Two cranks, one on each end of a steel hexagon shaft 5 mm across flats, swing through 100° to raise a toy robot's body, and 200,000 are needed a year. Measured from the gearbox's centre plane, the gearbox face lies at 12.2 mm, the shaft ends at 23.4, and a link 3.9 mm thick runs from 16.4 to 20.3 and is driven by a 3 mm knurled pin on a radius of 34 mm. Together they carry up to 1.1 N m when a child holds the body, and one may have to take it all; no fastener may work loose, and the shaft must not wander sideways.

The link runs between gearbox and crank, so the arm has to lie outside it, from 20.6 to 24.6 mm, while a 10 mm hub reaches in to 0.3 mm from the gearbox.

The crank is pressed on without a screw. Its hexagon socket is 4.94 mm across flats over the last 4.9 mm and widens toward the mouth to lead the shaft in. The socket is closed by a 1.2 mm floor, so a crank on each end shuts the shaft in and it can't wander. A 3 mm hole in the floor lets the air out.

Acetal is tough enough to keep that grip, and the piece draws along its holes. The arm tapers from 12 to 8.4 mm wide, with a pocket 1.5 mm deep to even out the thickness. If one crank takes the whole 1.1 N m, bending near the hub is about 810 N mm / 76 mm³ = 11 MPa. The arm is symmetrical about its length, so the same piece fits either end. The link's pin grips in a 2.95 mm hole.

The model, in build123d:

```python
"""Lift crank. About x, pointing along +y; the left one is the same piece, turned about its own length."""

import math
from build123d import *

DRAFT = 1.0
PIN_GRIP = 2.95


def spot(axis, u, v, h):
    """The point at h along an axis; (u, v) are the other two coordinates in x, y, z order."""
    return Vector({"x": (h, u, v), "y": (u, h, v), "z": (u, v, h)}[axis])


def polar(centre, radius, angle):
    return (centre[0] + radius * math.cos(math.radians(angle)), centre[1] + radius * math.sin(math.radians(angle)))


def heading(a, b):
    return math.degrees(math.atan2(b[1] - a[1], b[0] - a[0]))


def lean(length, draft=DRAFT):
    return abs(length) * math.tan(math.radians(draft))


def inset(points, by, closed=True):
    """A polygon moved inward; an open line moved to its right."""
    count = len(points)
    turn = 1 if closed and sum(a[0] * b[1] - b[0] * a[1] for a, b in zip(points, points[1:] + points[:1])) > 0 else -1
    normals = [polar((0, 0), 1, heading(points[i], points[(i + 1) % count]) + 90 * turn) for i in range(count)]
    out = []
    for i, (u, v) in enumerate(points):
        m = normals[i - 1] if closed or i else normals[0]
        n = normals[i] if closed or i < count - 1 else normals[i - 1]
        k = by / (1 + m[0] * n[0] + m[1] * n[1])
        out.append((u + k * (m[0] + n[0]), v + k * (m[1] + n[1])))
    return out


def hexagon(across_flats, at=(0, 0), turn=0):
    return [polar(at, across_flats / math.sqrt(3), 60 * k + turn) for k in range(6)]


def closed_by(faces):
    solid = Solid(Shell(faces))
    return solid if solid.volume > 0 else Solid(solid.wrapped.Reversed())


def facets(loops):
    return closed_by([Face(Wire.make_polygon(loop)) for loop in loops])


def prism(axis, outline, a, b, draft=DRAFT, grow=0.0):
    """An outline drawn at a and extruded to b, leaning in by the draft."""
    low = [spot(axis, *p, a) for p in inset(outline, -grow)]
    high = [spot(axis, *p, b) for p in inset(outline, lean(b - a, draft) - grow)]
    return facets([low, high, *([low[i - 1], low[i], high[i], high[i - 1]] for i in range(len(low)))])


def peg(axis, at, d, a, b, draft=DRAFT):
    """A round boss or hole, d across at a, tapering toward b."""
    plane = Plane(spot(axis, *at, a), x_dir=spot(axis, 1, 0, 0), z_dir=spot(axis, 0, 0, b - a))
    if not draft:
        return Solid.make_cylinder(d / 2, abs(b - a), plane)
    return Solid.make_cone(d / 2, d / 2 - lean(b - a, draft), abs(b - a), plane)


def bore(axis, at, d, a, b):
    return peg(axis, at, d, a, b, 0)


def lobes(axis, circles, a, b, draft=DRAFT, grow=0.0):
    """The belt line round circles (u, v, radius), listed anticlockwise, extruded from a to b with draft."""
    ways = [heading(p, q) - math.degrees(math.acos((p[2] - q[2]) / math.dist(p[:2], q[:2]))) for p, q in zip(circles, circles[1:] + circles[:1])]
    rings = []
    for h, more in ((a, grow), (b, grow - lean(b - a, draft))):
        edges = []
        for i, c in enumerate(circles):
            start, end, after = ways[i - 1], ways[i - 1] + (ways[i] - ways[i - 1]) % 360, circles[(i + 1) % len(circles)]
            arc = [spot(axis, *polar(c, c[2] + more, t), h) for t in (start, (start + end) / 2, end)]
            edges += [Edge.make_three_point_arc(*arc), Edge.make_line(arc[2], spot(axis, *polar(after, after[2] + more, end), h))]
        rings.append(edges)
    sides = [Face(Wire.make_polygon([p @ 0, p @ 1, q @ 1, q @ 0])) if i % 2 else Face.revolve(Edge.make_line(p @ 0, q @ 0), (ways[i // 2] - ways[i // 2 - 1]) % 360, Axis(spot(axis, *circles[i // 2][:2], 0), spot(axis, 0, 0, -1 if axis == "y" else 1))) for i, (p, q) in enumerate(zip(*rings))]
    return closed_by([Face(Wire(rings[0])), Face(Wire(rings[1])), *sides])


CASE_X = 12.2
HEX_AF = 5.0
CRANK_L = 34.0
CRANK_X = (20.6, 24.6)
HEX_END = CRANK_X[1] - 1.2  # the shaft is shut in between the floors of both cranks

with BuildPart() as crank:
    add([lobes("x", [(0, 0, 6), (CRANK_L, 0, 4.2)], *CRANK_X), peg("x", (0, 0), 10, CRANK_X[0], CASE_X + 0.3)])
    add([prism("x", hexagon(HEX_AF - 0.06), 18.5, HEX_END, 0), bore("x", (0, 0), 3, 20, 30), prism("x", hexagon(HEX_AF - 0.06), 18.5, 10, -1.5), bore("x", (CRANK_L, 0), PIN_GRIP, 10, 30), lobes("x", [(9, 0, 3), (CRANK_L - 6, 0, 2)], CRANK_X[1] + 0.1, CRANK_X[1] - 1.5)], mode=Mode.SUBTRACT)

result = crank.part
```
